An air cylinder traps air at the end of its stroke and lets it out through an adjustable leak. Please design the screw that sets this leak.

It sits in a stepped hole in an aluminium cover. Depths from the cover's side face: 7 mm diameter to 5 mm; 5 mm reamed to 10.6; M4 x 0.5 thread to 19.3; 3.5 mm to 23; then a 2.2 mm hole whose edge lies at 23.2. Air arrives at 21.8 mm and leaves through the 2.2 mm hole. A snap ring of 0.8 mm wire, its middle 1.3 mm deep, leaves a 6.2 mm opening and is fitted afterwards.

The user sets it with a screwdriver, from shut to open in about four turns. It must not leak outward at 0.8 MPa or come out under pressure at any setting. When shut it should lie below the face. Temperatures run from 5 to 60 °C. We need 4,000 a year.

Everything lies on one axis, so this is a bar-turned part in free-cutting steel, nickel plated against damp air. It is 24 mm long.

The tip tapers from 2.5 to 1.2 mm diameter over 3 mm. It closes on the edge of the 2.2 mm hole, and each 0.5 mm turn opens the gap by 0.11 mm all round.

A 3.5 mm groove carries an O-ring of 1 mm cord. In the 5 mm bore that leaves 0.75 mm, a squeeze of a quarter, which seals and also keeps the setting from drifting.

To keep the screw captive I add a 6.9 mm collar, which can't pass the ring's 6.2 mm opening, while the 5.9 mm nose can. The collar starts 2 mm behind the nose. It meets the ring about four turns from shut, with the O-ring still in its bore. Fully shut, the nose lies 1.5 mm below the face. Its slot is 1 mm wide and 1.2 mm deep.

The part in build123d (millimetres):

```python
"""Cushion needle."""

import math
from build123d import *

def outline(corners):
    """A sketch through corners (u, v), or (u, v, radius) where they are rounded."""
    points = [c[:2] for c in corners]
    turn = sum(a[0] * b[1] - a[1] * b[0] for a, b in zip(points, points[1:] + points[:1]))
    with BuildSketch() as sketch:
        Polygon(*(points if turn > 0 else points[::-1]), align=None)
        for radius in sorted({c[2] for c in corners if len(c) > 2}):
            rounded = [c[:2] for c in corners if c[2:] == (radius,)]
            fillet([v for v in sketch.vertices() if any(math.dist((v.X, v.Y), p) < 1e-6 for p in rounded)], radius)
    return sketch.sketch


def turned(profile):
    """A solid of revolution about z from (radius, z) corners."""
    with BuildPart() as part:
        revolve(Plane.XZ * outline(profile), Axis.Z)
    return part.part


NEEDLE_NOSE_D, NEEDLE_SLOT = 5.9, (1, 1.2)
COLLAR_D, COLLAR, COLLAR_CHAMFER = 6.9, (2, 3.2), 0.25
NEEDLE_GROOVE, NEEDLE_THREAD = (6, 7.4), (11, 16)
NEEDLE_GROOVE_D = 3.5                                  # squeezes an O-ring 3.5 x 1 by a quarter


def needle_profile():
    """From the slotted nose at z = 0 to the point. Opened fully, its collar meets the snap ring while its O-ring is still in the bore."""
    nose, collar, (c0, c1), (g0, g1), (t0, t1) = NEEDLE_NOSE_D / 2, COLLAR_D / 2, COLLAR, NEEDLE_GROOVE, NEEDLE_THREAD
    return [(0, 0), (nose - 0.3, 0), (nose, 0.3), (nose, c0), (collar - COLLAR_CHAMFER, c0), (collar, c0 + COLLAR_CHAMFER), (collar, c1),
            (2.45, c1), (2.45, g0), (NEEDLE_GROOVE_D / 2, g0), (NEEDLE_GROOVE_D / 2, g1), (2.45, g1), (2.45, g1 + 1), (1.6, g1 + 1),
            (1.6, t0 - 1), (2, t0 - 0.6), (2, t1 - 0.4), (1.6, t1), (1.25, t1), (1.25, 21), (0.6, 24), (0, 24)]


with BuildPart() as part:
    add(turned(needle_profile()))
    Box(NEEDLE_SLOT[0], 8, NEEDLE_SLOT[1], align=(Align.CENTER, Align.CENTER, Align.MIN), mode=Mode.SUBTRACT)

result = part.part
```
